- Job: close the rod end of an air cylinder, guide and seal the rod, and hold a soft stop ring.
- Datum: housing's front face, distances inward.
- Housing bore 16 mm; mouth 17 mm, 7 deep, joined by a cone at 30° to the axis. A 17 × 1 internal ring has its inner face at 3.6.
- The cover's inner end must lie at 23.1, where it sets the stroke.
- Rod 7.92 mm, loaded endwise only.
- Rod seal 8 × 12 × 4.2, with a 1 mm wiper lip outward.
- Stop ring: 11.9 diameter, 4 long, with a 12.9 lip 1.2 wide at its hidden end; it stands 1.5 proud of the cover.
- Each stop pushes the cover out with about 400 N; proof pressure 1.2 MPa.
- Needed: 6,000 yearly.

Everything here must share one axis, so the cover is turned from 6061-T6 bar with seat, rod bore and seal grooves in one chucking. Hard anodising gives the rod a wear surface without a separate bush, which is enough because the rod carries no side load.

The cover is 19.5 long. Its 8 mm bore guides the rod over about 9 mm, between the stop's recess and the seal groove, with 0.08 mm of clearance before coating; the anodising, and the chrome on a plated rod, take their share of it. The seal groove is 12 mm across and 4.5 wide, and a 9.6 mm opening outside it leaves room for the wiper lip.

At the inner end a 12 mm recess, 2.5 deep, has a 13 mm undercut that catches the ring's lip. An O-ring groove of 13.6 mm squeezes a 1.5 mm cord by 20%. The 16.7 mm flange passes the stop load to the retaining ring, and its cone then lies 0.15 mm short of the housing's cone, which keeps the cover from sliding further in.

The part in OpenSCAD (millimetres):

```openscad
// Front cover. z = 0 is its inner end. The rod runs in its bore.

$fn = 96;

EDGE = 0.3; // broken edges and the mouths of holes
MOUTH_D = 17; // takes a DIN 472 ring
FRONT_MOUTH_L = 7; // depth of the housing's mouth
BORE_LEAD_ANGLE = 30; // one cone from mouth to bore leads the seals in and seats the cover
RING_GROOVE_W = 1.1;
FRONT_RING_LAND = 2.5; // from the housing's front face to the ring's groove
ROD_SIZE = 8;
// the bore alone centres a cover; its flange is clear of the mouth
COVER_D = 15.9;
COVER_FLANGE_D = 16.7;
COVER_END_PLAY = 0.15;
COVER_LEAD = 0.5;
FRONT_COVER_L = 19.5;
O_GROOVE_D = 13.6;
O_GROOVE_W = 2;
FRONT_O_RING = 5;
SEAL_GROOVE_D = 12;
SEAL_GROOVE_W = 4.5;
SEAL_LIP_D = 9.6;
SEAL_LIP_L = 3;
// holds the stop ring
RECESS_D = 12;
RECESS_L = 2.5;
CATCH_D = 13;
CATCH_W = 1.3;
COVER_CONE_L = (COVER_FLANGE_D - COVER_D) / 2 / tan(BORE_LEAD_ANGLE);
COVER_SINK = (MOUTH_D - COVER_FLANGE_D) / 2 / tan(BORE_LEAD_ANGLE);
FRONT_INSET = FRONT_RING_LAND + RING_GROOVE_W;
FRONT_FLANGE_L = FRONT_MOUTH_L + COVER_SINK - FRONT_INSET - COVER_END_PLAY;
SEAL_GROOVE_Z = FRONT_COVER_L - SEAL_LIP_L - SEAL_GROOVE_W;

// Half section: up the outside, then down the inside.
module cover_profile() {
    flange_z = FRONT_COVER_L - FRONT_FLANGE_L;
    lip_z = FRONT_COVER_L - SEAL_LIP_L;

    polygon([
        // lead into the housing's bore
        [COVER_D / 2 - COVER_LEAD, 0],
        [COVER_D / 2, COVER_LEAD],
        // O-ring groove
        [COVER_D / 2, FRONT_O_RING - O_GROOVE_W / 2],
        [O_GROOVE_D / 2, FRONT_O_RING - O_GROOVE_W / 2],
        [O_GROOVE_D / 2, FRONT_O_RING + O_GROOVE_W / 2],
        [COVER_D / 2, FRONT_O_RING + O_GROOVE_W / 2],
        // flange, on the cone that faces the bore's lead-in
        [COVER_D / 2, flange_z - COVER_CONE_L],
        [COVER_FLANGE_D / 2, flange_z],
        [COVER_FLANGE_D / 2, FRONT_COVER_L - EDGE],
        [COVER_FLANGE_D / 2 - EDGE, FRONT_COVER_L],
        // seal lip
        [SEAL_LIP_D / 2 + EDGE, FRONT_COVER_L],
        [SEAL_LIP_D / 2, FRONT_COVER_L - EDGE],
        [SEAL_LIP_D / 2, lip_z],
        // seal groove
        [SEAL_GROOVE_D / 2, lip_z],
        [SEAL_GROOVE_D / 2, SEAL_GROOVE_Z],
        // rod bore
        [ROD_SIZE / 2, SEAL_GROOVE_Z],
        [ROD_SIZE / 2, RECESS_L + EDGE],
        [ROD_SIZE / 2 + EDGE, RECESS_L],
        // catch and recess
        [CATCH_D / 2, RECESS_L],
        [CATCH_D / 2, RECESS_L - CATCH_W],
        [RECESS_D / 2, RECESS_L - CATCH_W],
        [RECESS_D / 2, EDGE],
        [RECESS_D / 2 + EDGE, 0]
    ]);
}

rotate_extrude()
    cover_profile();
```
